A carriage hangs by open-fronted hooks on a round bar. We need the latch that closes behind the bar by itself and is lifted by hand.

Datum is the latch's pivot, a 12 mm shoulder screw with 10.5 mm of free length. With the carriage hooked on, the 50.8 mm bar has its centre 68.8 mm ahead of the pivot and 7.1 mm above it. The bar arrives from the front. A fixed 9.5 mm peg, 32 mm below the pivot, is available as a stop. A spring of about 18 N pulls the latch shut, from a 9.5 mm steel post that it must carry 16 mm ahead and 28 mm below the pivot.

Road shocks pull the bar forward with up to 1 kN. Wet, dirty, outdoors. Forty a year.

The bar's pull must not open the latch. So the nose meets the bar on the line from the pivot through the bar's centre: the force runs through the pivot and has no lever. The nose's tip reaches 8 mm below that line.

In front, a 55° ramp lets the arriving bar lift the latch. It swings 22°, which raises the tip to 37 mm above the pivot, while the bar's top is at 33. An arc-shaped slot round the fixed peg ends the swing both ways, so no other stops are needed.

It is laser-cut from 9.53 mm S235, which turns freely in the 10.5 mm available, and galvanised with its spring post. The 12.2 mm bore is masked: some 0.08 mm of zinc on its wall would take 0.16 of its 0.2 mm of play on the screw. The seat leaves 0.8 mm round the bar. Above the bar the arm is 22 mm deep; 1 kN bends it with about 55 MPa.

CAD program (FreeCAD, mm):

```python
"""Catch. Rides up the hoop's bar on its ramp and drops over it; the bar's pull passes through the pivot, and the ends of the slot are the stops."""

import math
import FreeCAD as App
import Part
from FreeCAD import Vector

HEAVY = 9.53
S51 = 50.8


class Via(tuple):
    """In an outline: a point that an arc passes through."""


HOOP_PIVOT = (390, 265)
PEG_ARM = 32
HOOP_LEAN = 4.5
HOOP_TOP = 704
CARRIAGE_AXLE = (858, 385)
CARRIAGE_LEAN = 2
MAST_X = -364
CATCH_PIVOT = (MAST_X, 560)
CATCH_SWING = 22
CATCH_RAMP = 55
Y, Z = Vector(0, 1, 0), Vector(0, 0, 1)


def sin(degrees):
    return math.sin(math.radians(degrees))


def cos(degrees):
    return math.cos(math.radians(degrees))


def polar(radius, angle, about=(0, 0)):
    return about[0] + radius * cos(angle), about[1] + radius * sin(angle)


def bearing(a, b):
    return math.degrees(math.atan2(b[1] - a[1], b[0] - a[0]))


def outline(points):
    """A face through corners (x, y), rounded corners (x, y, radius) and arcs (Via)."""
    runs = []
    for before, here, after in zip([points[-1], *points], points, [*points[1:], points[0]]):
        corner = Vector(here[0], here[1], 0)
        start, end = Vector(before[0], before[1], 0), Vector(after[0], after[1], 0)
        if len(here) == 3:
            a, b = (start - corner).normalize(), (end - corner).normalize()
            half, r = a.getAngle(b) / 2, here[2]
            middle = (a + b).normalize()
            runs.append([corner + a * (r / math.tan(half)), corner + middle * (r / math.sin(half) - r), corner + b * (r / math.tan(half))])
        elif isinstance(here, Via):
            runs.append([start, corner, end])
        else:
            runs.append([corner])
    edges = []
    for run, following in zip(runs, [*runs[1:], runs[0]]):
        if len(run) == 3:
            edges.append(Part.Arc(*run).toShape())
        if (following[0] - run[-1]).Length > 1e-4:
            edges.append(Part.LineSegment(run[-1], following[0]).toShape())
    return Part.Face(Part.Wire(edges))


def pad(points, z0, z1):
    return outline(points).translated(Z * z0).extrude(Z * (z1 - z0))


def peg_slot(arm, start, swing):
    """An arc in a lever, whose ends stop it on a peg of 9.525."""
    r = 9.525 / 2
    end = lambda angle, s: [polar(arm + s * (r + 0.4), angle), Via(polar(r, angle + s * 90, polar(arm, angle))), polar(arm - s * (r + 0.4), angle)]
    return [*end(start, -1), Via(polar(arm + r + 0.4, start + swing / 2)), *end(start + swing, 1), Via(polar(arm - r - 0.4, start + swing / 2))]


HOOP = App.Placement(Vector(HOOP_PIVOT[0], 0, HOOP_PIVOT[1]), App.Rotation(Y, HOOP_LEAN))
CARRIAGE = App.Placement(Vector(CARRIAGE_AXLE[0], 0, CARRIAGE_AXLE[1]), App.Rotation(Y, CARRIAGE_LEAN))
hoop_bar = CARRIAGE.inverse().multVec(HOOP.multVec(Z * HOOP_TOP))
HOOP_BAR_AT = (hoop_bar.x, hoop_bar.z)  # in the docked carriage's side view

bar, r = (HOOP_BAR_AT[0] - CATCH_PIVOT[0], HOOP_BAR_AT[1] - CATCH_PIVOT[1]), S51 / 2 + 0.8
out = bearing((0, 0), bar)
tip = polar(8, out + 90, polar(r, out, bar))
ramp = polar(42, 180 - CATCH_RAMP, (tip[0] - 3, tip[1]))
nose = [(ramp[0], ramp[1] + 10, 5), ramp, (tip[0] - 3, tip[1]), tip, polar(r, out, bar), Via(polar(r, 90, bar)), polar(r, 45, bar)]

part = pad([(-24, -46, 10), (26, -46, 12), (18, 14, 20), (-14, 44, 30), (bar[0], 56, 40), *nose, (-22, 4, 10)], -HEAVY / 2, HEAVY / 2)
part = part.cut(pad(peg_slot(PEG_ARM, -90, CATCH_SWING), -HEAVY, HEAVY))
part = part.cut(Part.makeCylinder(12.2 / 2, 2 * HEAVY, Z * -HEAVY))

result = part
Part.show(result)
```
